Design the cover behind the lid of a pool robot. It hides the cable entry, carries the lid's catch and leaves room for the hand under the carrying handle. Datum: mid-plane x = 0, y toward the tail, z from the tracks' tread.

- Shell recess: floor falls from z 233.7 at y 45 to 229.3 at y 139; sides at x ±134; rear wall an arc through (0, 139) and (±120, 113). Screw bosses for 3.5 mm screws at (±95, 114).
- Lid edge: straight lines through (±150, 100), (±66, 45) and (±38, 102). Its crown there is at z 275; continue its surface.
- Catch: bolts up against z 248.2 with 2.9 mm screws at (±17, 109). Its thumb pad, 22.5 mm wide, comes up at the lid's edge, y 99 to 111.
- Cable grommet: 18 mm hole, 1.5 mm panel, at (-64, 116), z 243.
- Handle bar: behind the cover, from y 148 to 182 at the mid-plane; underside at z 267 at y 148, falling 25° tailward. Leave 25 mm under that slope, carried forward over the cover to y 120, 75 mm wide.

Sun and pool water; 20,000 a year.

The cover is seen, stands in the sun and has a domed top, so it is injection moulded in ASA with a polished cavity. The skin is 2.9 mm, measured upright, and continues the lid's surface. A wall along the sides and the rear stands on the recess floor, with 1.2° of draft and 0.65 mm or more of room to the shell. The edge at the lid has no wall and hangs free. Along its two outer slants it stands back from the seam by only 0.11 mm, against 0.25 mm in the middle; that is too little between mouldings this wide, so the edge must be set back there by the full 0.25 mm, square to the slant.

The two screws sit in deep wells. Each well's floor is 2.2 mm thick and starts 0.3 mm above the recess, so the screws pull the wall down before the wells touch.

Two posts hang from the skin to z 248.2 for the catch, and a notch in the front edge, 26 mm wide and 9 mm deep, lets its thumb pad through. The grommet's seat is a third well, thinned to 1.5 mm round the 18 mm hole.

The hand's hollow is about 87 mm wide and its floor follows the bar's 25° slope, 30 mm below it. A bead 2.5 mm wide and 0.8 mm high runs along the seam's two inner slants.

The part in CadQuery (millimetres):

```python
"""Tail cover."""

import math
import cadquery as cq

WALL = 2.6
DRAFT = 0.7
SMALL, MIDDLE, LARGE = 2.9, 3.5, 4.2  # thread-forming screws
PILOT = {SMALL: 2.3, MIDDLE: 2.8, LARGE: 3.3}
CLEAR = {SMALL: 3.3, MIDDLE: 4, LARGE: 4.7}
BOSS = {SMALL: 6.3, MIDDLE: 7.4, LARGE: 8.8}
SHELL_PLAN = ((0, -183, 380), (125, -156, 47), (137, 0, 600), (136, 144, 42), (0, 187, 300))
SHELL_Z, LEAN = 250, 18
RIM_Y, RIM_Z, RIM_FALL = -169, 249.5, 0.046  # the top rim, which falls toward the tail
RIM_W, DECK_DROP = 6.5, 6
RECESS_Y = -157.5
SEAM_GAP = 0.25
DOME = [(-200, 246, 28, 62, 2), (-172, 259.5, 29, 64, 2), (-147, 270, 32, 68, 2), (-122, 278.5, 30, 74, 2), (-100, 277.5, 26, 82, 2), (-60, 275, 18, 96, 2),
        (-20, 276, 14, 112, 2), (20, 277.5, 14, 124, 2), (62, 278, 14, 132, 1.7), (100, 276.5, 14, 139, 1.15), (120, 267, 12, 139, 1.15), (140, 248, 10, 140, 1.15), (160, 233, 10, 140, 1.15)]
SKIN = 2.9  # measured upright
SEAM, SEAM_R = [(38, 102), (66, 45), (150, 100)], 6  # between lid and tail cover
BEAD = (2.5, 0.8)  # width and height, along the tail cover's edge
COVER_END = ((120, 113), (0, 139))
COVER_SCREW, CABLE_AT, CABLE_SEAT, GROMMET_D = (95, 114), (-64, 116), 243, 18
CATCH_Y = 103.5
CATCH_Z = 246
CATCH_SCREWS = [(x, CATCH_Y + 5.5) for x in (-17, 17)]
HANDLE_Z = 228
HAND_SLOPE, HAND_ROOF, HAND_GAP = 25, (110, 285), 30  # the underside of the bar, and the room that the fingers have
WELL_Y, WELL_W = 118, 84  # front and width of the hollow under the bar


def tan(degrees):
    return math.tan(math.radians(degrees))


def polar(radius, degrees):
    return radius * math.cos(math.radians(degrees)), radius * math.sin(math.radians(degrees))


def between(table, x):
    """Straight-line reading of a table of (x, value)."""
    (x0, v0), (x1, v1) = next((pair for pair in zip(table, table[1:]) if x <= pair[1][0]), table[-2:])
    return v0 + (v1 - v0) * (x - x0) / (x1 - x0)


def mirrored(half):
    """A closed outline from its +x half."""
    return [*half, *((-p[0], *p[1:]) for p in reversed(half) if p[0])]


def posts(places, d, height, draft=DRAFT):
    """Round posts or cores that narrow upward from d by their draft."""
    post = cq.Solid.makeCone(d / 2, d / 2 - height * tan(draft), height)
    return cq.Workplane("XY").pushPoints(places).eachpoint(lambda loc: post.moved(loc))


def pilots(places, screw, depth):
    """The cored holes for thread-forming screws, from their mouths."""
    return posts(places, PILOT[screw], depth, 0.6)


def across(points, half_width=300):
    """A profile of (y, z), run across the robot."""
    return cq.Workplane("YZ").polyline(points).close().extrude(half_width, both=True)


def upright(points, z0, z1):
    """An outline of (x, y), run from z0 to z1."""
    return cq.Workplane("XY", origin=(0, 0, z0)).polyline(points).close().extrude(z1 - z0)


def corners(plan):
    """Centre, radius, first and last direction of each rounded corner of a plan."""
    points, arcs = mirrored(plan), []
    for before, (x, y, radius), after in zip(points[-1:] + points, points, points[1:] + points):
        start = math.atan2(y - before[1], x - before[0]) - math.pi / 2
        turn = (math.atan2(after[1] - y, after[0] - x) - math.pi / 2 - start) % math.tau
        dx, dy = polar(radius / math.cos(turn / 2), math.degrees(start + turn / 2))
        arcs.append(((x - dx, y - dy), radius, math.degrees(start), math.degrees(start + turn)))
    return arcs


def plan_wire(plan, grown):
    arcs = [[cq.Vector(*centre) + cq.Vector(*polar(radius + grown, a)) for a in (first, (first + last) / 2, last)] for centre, radius, first, last in corners(plan)]
    return cq.Wire.assembleEdges([e for a, b in zip(arcs, arcs[1:] + arcs) for e in (cq.Edge.makeThreePointArc(*a), cq.Edge.makeLine(a[2], b[0]))])


def flare(z):
    return (SHELL_Z - z) * tan(LEAN)


def rim(y):
    return RIM_Z - RIM_FALL * (y - RIM_Y)


def under_rim(drop=0):
    return across([(-300, 50), (300, 50), (300, rim(300) - drop), (-300, rim(-300) - drop)])


def recess(inset=0):
    """The outline of the recess that lid and tail cover lie in."""
    rim_plan = tuple((x + flare(rim(y)) * (x > 0), y, r) for x, y, r in SHELL_PLAN)
    (x, y), (_, end) = COVER_END
    radius = (x * x + (end - y) ** 2) / (2 * (end - y))
    arc_x, arc_y = polar(radius - inset, 55)
    arc_y += end - radius
    limits = (
        cq.Workplane("XY")
        .moveTo(arc_x, arc_y)
        .threePointArc((0, end - inset), (-arc_x, arc_y))
        .lineTo(-arc_x, RECESS_Y + inset)
        .lineTo(arc_x, RECESS_Y + inset)
        .close()
        .val()
    )
    plan = cq.Face.makeFromWires(plan_wire(rim_plan, -RIM_W - inset)).intersect(cq.Face.makeFromWires(limits))
    return plan.clean().Faces()[0].outerWire()


def recess_body(inset, z0, z1, draft):
    """The recess's plan from z0 to z1; it narrows upward by draft."""
    ends = [
        recess(inset).moved(cq.Location(cq.Vector(0, 0, z0))),
        recess(inset + (z1 - z0) * tan(draft)).moved(cq.Location(cq.Vector(0, 0, z1))),
    ]
    return cq.Workplane(obj=cq.Solid.makeLoft(ends, True))


def dome_z(x, y):
    """Height of the top of lid and tail cover."""
    crown, flat, foot, power = (sum(between([(row[0], row[k]) for row in DOME], y + step) for step in range(-9, 10, 3)) / 7 for k in range(1, 5))
    out = min(max((abs(x) - flat) / (foot - flat), 0), 1)
    return rim(y) + 0.3 + max(crown - rim(y), 0) * (1 - out * out) ** power


def dome_section(y, depth=110):
    """The dome's outline at y, with an underside that runs parallel to its top."""
    top = [cq.Vector(x, y, dome_z(x, y)) for x in range(-140, 141, 10)]
    under = [point - cq.Vector(0, 0, depth) for point in reversed(top)]
    parameters = list(range(29))
    return cq.Wire.assembleEdges([
        cq.Edge.makeSpline(top, parameters=parameters),
        cq.Edge.makeLine(top[-1], under[0]),
        cq.Edge.makeSpline(under, parameters=parameters),
        cq.Edge.makeLine(under[-1], top[0]),
    ])


def lid_side(gap):
    """All that lies on the lid's side of the seam, gap short of it, but only about half that along the two outer slants."""
    half = [*((x - gap * 0.7, y - gap) for x, y in SEAM), (SEAM[-1][0], -220)]
    seam_y = SEAM[1][1] - gap
    return (
        upright(mirrored(half), 150, 300)
        .edges("|Z")
        .filter(lambda e: abs(e.Center().y - seam_y) < 0.01)
        .fillet(SEAM_R + gap)
    )


def hand_roof(y):
    return HAND_ROOF[1] - (y - HAND_ROOF[0]) * tan(HAND_SLOPE)


def hand_well(grown):
    """The hollow in tail cover and shell through which the fingers curl round the handle's bar"""
    def corner(y, z):
        return [cq.Vector(side * (WELL_W / 2 + grown + (z - HANDLE_Z) * tan(6)), y, z) for side in (-1, 1)]

    drop, front = (HAND_GAP + grown) / math.cos(math.radians(HAND_SLOPE)), WELL_Y - grown
    profile = [corner(front - 3, 290), corner(front + 2, hand_roof(front + 2) - drop), corner(200, hand_roof(200) - drop), corner(200, 290)]
    well = cq.Solid.makeLoft([cq.Wire.makePolygon(points, close=True) for points in zip(*profile)], True)
    return (
        cq.Workplane(obj=well)
        .edges()
        .filter(lambda e: e.Center().z < 289 and e.Center().y < 199)
        .fillet(10 + grown)
    )


x, y = COVER_SCREW
wells = [(side * x, y, rim(y) - DECK_DROP + 0.3) for side in (-1, 1)]
seats = [(*place, CATCH_Z + 2.2) for place in CATCH_SCREWS]
dome = cq.Workplane(obj=cq.Solid.makeLoft([dome_section(y) for y in range(-192, 153, 12)]))

room = (
    recess_body(2.6, 220, 285, 1.2)
    .intersect(dome.translate((0, 0, -SKIN)))
    .cut(hand_well(WALL))
    .cut(posts(wells, 11.6, 50, -1))
    .cut(posts(seats, BOSS[SMALL] - 0.4, 30, -DRAFT))  # the catch is screwed to these from below
    .cut(posts([(*CABLE_AT, CABLE_SEAT - 1.5)], GROMMET_D + 11, 40, -1))
)

(x0, y0), (x1, y1) = SEAM[:2]
bead = (
    upright([(x0 - 1, y0), (x1 - 1, y1), (x1 + BEAD[0], y1 + 1), (x0 + BEAD[0], y0 + 1)], 250, 285)
    .intersect(dome.translate((0, 0, BEAD[1])))
    .cut(dome.translate((0, 0, -1)))
)

cover = (
    recess_body(0.2, 220, 285, 1.2)
    .intersect(dome)
    .cut(room)
    .cut(hand_well(0))
    .union(bead)
    .union(bead.mirror("YZ"))
    .cut(under_rim(DECK_DROP))
    .cut(lid_side(-SEAM_GAP))
)
cover = (
    cover
    .cut(cq.Workplane("XY").pushPoints(wells).cylinder(10, CLEAR[MIDDLE] / 2))
    .cut(posts([(x, y, z + 2.2) for x, y, z in wells], 7.6, 50, -1))
    .cut(pilots(seats, SMALL, 20))
    # seat of the cable's grommet; the hole passes the plug on the cable's far end
    .cut(posts([(*CABLE_AT, CABLE_SEAT)], GROMMET_D + 6.5, 40, -1))
    .cut(cq.Workplane("XY", origin=(*CABLE_AT, CABLE_SEAT)).cylinder(10, GROMMET_D / 2))
    .cut(cq.Workplane("XY", origin=(0, CATCH_Y, 275)).box(26, 16, 20))
)

result = cover
```
